A robot's camera head has a pod on each side, and both tilt together on one shaft.

Positions run from the head's middle, to both sides unless noted:
- Ball bearings 25 × 37 × 7: from 49 to 56 mm. Seal lips for 25 mm: from 59 to 64 mm.
- Drive wheel, bore 25, 6 mm key: centred 35 mm to the left; its encoder ring ends at 18 mm. Its set screw grips the plain shaft, so that the wheel can be set level with its worm.
- Pod hubs: bore 25 up to 84 mm, then 21 up to 92 mm. Each has a 6 mm key centred at 74 mm and an M4 set screw at 68.5 mm. With the pods level, all keys lie on the shaft's underside; the left hub's set screw comes from behind, the right one's from the front.
- A 3 mm camera lead runs from inside the head into each pod.
- No rain may pass along the hubs' bores.
- Torque 8 N m peak; each pod weighs about 2.7 kg.
- 80 a year.

The leads must pass through the middle of the joint, so the shaft is hollow. A 14 mm bore leaves 2 mm under the 3.5 mm deep keyways. Torsion is then only 8,000 / 2,766 = 3 MPa in the closed tube, and about 16 MPa where the slot for the leads opens it; the bearings set the 25 mm diameter. The key matters more: 640 N on 20 mm² of hub side gives 32 MPa.

I turn it from 303 stainless, which machines easily and keeps a clean surface under the seal lips. Both bearing seats and their circlip grooves are cut in one chucking, so they run true. The shaft is 184 mm long.

A 36 × 10 mm slot, centred 12 mm to the right, lets the leads in from behind; with its rounded edge it ends 11.5 mm short of the encoder ring. Each end steps down to 21 mm and carries an O-ring groove, beyond the keyway, where the hub's bore is unbroken. A shallow seat for each pod hub's set screw keeps the pod from creeping off.

The slot's edges, inside and out, and the bore's mouths are rounded by 0.5 mm, since sharp ones would chafe the leads as the pods tilt. Between the circlips the shaft has 25.01 mm, so the model cuts the slot and the keyways from 1 mm outside the 25 mm: begun at 25 mm, they would leave a skin 0.005 mm thick and 0.7 mm wide across the slot and the drive wheel's keyway.

The part in FreeCAD (millimetres):

```python
"""Tilt shaft."""

import FreeCAD as App
import Part
from FreeCAD import Vector

LEAD_IN, PRESS = 0.5, 0.02  # lead-in chamfers; the bearing seats are half of PRESS larger than the shaft
CIRCLIPS = {8: (7.6, 0.8, 1.5), 10: (9.6, 1, 1.8), 25: (23.9, 1.2, 3), 47: (49.5, 1.75, 4.4)}  # DIN 471 and 472: groove, thickness, width
HEAD_HALF = 54
CHEEK_T = 8
WORM_Z = 15
WHEEL_FACE = 8
WHEEL_HUB_L = 9
WHEEL_L = 18
SHAFT_D = 25
KEY = (6, 14)
KEY_DEPTH = 3.5
TILT_BEARING = (25, 37, 7)
TILT_BEARING_X = 49
TILT_SHAFT_HALF, TILT_BORE, TILT_CABLE_X, CABLE_SLOT, POD_KEY_X = 92, 14, -12, (36, 10), 74
TILT_STEP_X, TILT_END_D, SHAFT_SEAL_X, SET_SEAT = 84, 21, 88.5, (4.3, 1.5)
POD_X = 78
CORD_GAP = 1.15
CORD_GROOVE = 2.1
EDGE_R = 0.5  # on the slot's edges and the bore's mouths, which would chafe the camera leads
OVERCUT = 1  # slot and keyways are cut from that far outside the shaft, so that no skin stays on the larger bearing seats
POD_HUB_L = 13
SIDES = (1, -1)
CHEEK_X = HEAD_HALF - CHEEK_T
WHEEL_Z = WORM_Z - WHEEL_FACE / 2 - WHEEL_HUB_L
KEY_Z = WHEEL_Z + WHEEL_L / 2


def turned(points):
    """Revolves (radius, z) about z."""
    corners = [Vector(x, 0, z) for x, z in points]
    profile = Part.Face(Part.makePolygon(corners + corners[:1]))
    return profile.revolve(Vector(0, 0, 0), Vector(0, 0, 1), 360)


def clip_groove(d, z, way=1):
    """The corners of a circlip's groove, in rising order; the flank at z is the one next to the bearing."""
    groove, thick, _ = CIRCLIPS[d]
    low, high = sorted((z, z + way * (thick + 0.1)))
    return [(d / 2, low), (groove / 2, low), (groove / 2, high), (d / 2, high)]


def slot(z, out, length, width, depth):
    """The cutter for a round-ended slot along the shaft, on the side that out points to."""
    middle = out * (SHAFT_D / 2 + OVERCUT) + Vector(0, 0, z)
    side = out.cross(Vector(0, 0, 1)) * (width / 2)
    straight = Vector(0, 0, (length - width) / 2)
    tip = Vector(0, 0, length / 2)
    a, b = middle - straight - side, middle + straight - side
    c, d = middle + straight + side, middle - straight + side
    wire = Part.Wire([
        Part.LineSegment(a, b).toShape(),
        Part.Arc(b, middle + tip, c).toShape(),
        Part.LineSegment(c, d).toShape(),
        Part.Arc(d, middle - tip, a).toShape(),
    ])
    return Part.Face(wire).extrude(out * -(depth + OVERCUT))


TILT_CLIP_X = TILT_BEARING_X + TILT_BEARING[2]
TILT_KEYS = (KEY_Z - CHEEK_X, -POD_KEY_X, POD_KEY_X)  # along the shaft's own z


def make_tilt_shaft():
    """Its z points to the robot's right, its x down; the camera leads enter from behind. Each end is stepped down for an O-ring, clear of the hub's keyway."""
    r, nose, end = SHAFT_D / 2, TILT_END_D / 2 - 0.04, TILT_SHAFT_HALF
    floor, near, far = TILT_END_D / 2 - CORD_GAP, SHAFT_SEAL_X - CORD_GROOVE / 2, SHAFT_SEAL_X + CORD_GROOVE / 2
    seat = (SHAFT_D + PRESS / 2) / 2  # k5
    half = [(seat, TILT_CLIP_X), *clip_groove(SHAFT_D, TILT_CLIP_X)[1:], (r, TILT_STEP_X - 1.5), (r - LEAD_IN, TILT_STEP_X), (nose, TILT_STEP_X), (nose, near), (floor, near), (floor, far), (nose, far), (nose, end - LEAD_IN), (nose - LEAD_IN, end), (TILT_BORE / 2, end)]
    shaft = turned([*[(x, -z) for x, z in half[::-1]], *half])
    mouths = [e for e in shaft.Edges if isinstance(e.Curve, Part.Circle) and abs(e.Curve.Radius - TILT_BORE / 2) < 1e-4]
    shaft = shaft.makeFillet(EDGE_R, mouths)

    for z in TILT_KEYS:
        shaft = shaft.cut(slot(z, Vector(1, 0, 0), KEY[1], KEY[0], KEY_DEPTH))
    d, depth = SET_SEAT
    for s in SIDES:
        start = Vector(0, s * (r + OVERCUT), s * POD_SET_X)
        shaft = shaft.cut(Part.makeCylinder(d / 2, depth + OVERCUT, start, Vector(0, -s, 0)))
    shaft = shaft.cut(slot(-TILT_CABLE_X, Vector(0, -1, 0), *CABLE_SLOT, r))

    across = [e for e in shaft.Edges if e.BoundBox.ZLength > 1]  # leaves out the lines down the slot's walls
    rims = [e for e in across if e.CenterOfMass.y < -1 and abs(e.CenterOfMass.z + TILT_CABLE_X) < CABLE_SLOT[0] / 2 + 1]
    return shaft.makeFillet(EDGE_R, rims)


POD_HUB_FLANGE_T = 6
POD_HUB_X = POD_X - POD_HUB_L
POD_SET_X = POD_HUB_X + (POD_HUB_L - POD_HUB_FLANGE_T) / 2

result = make_tilt_shaft()
Part.show(result)
```
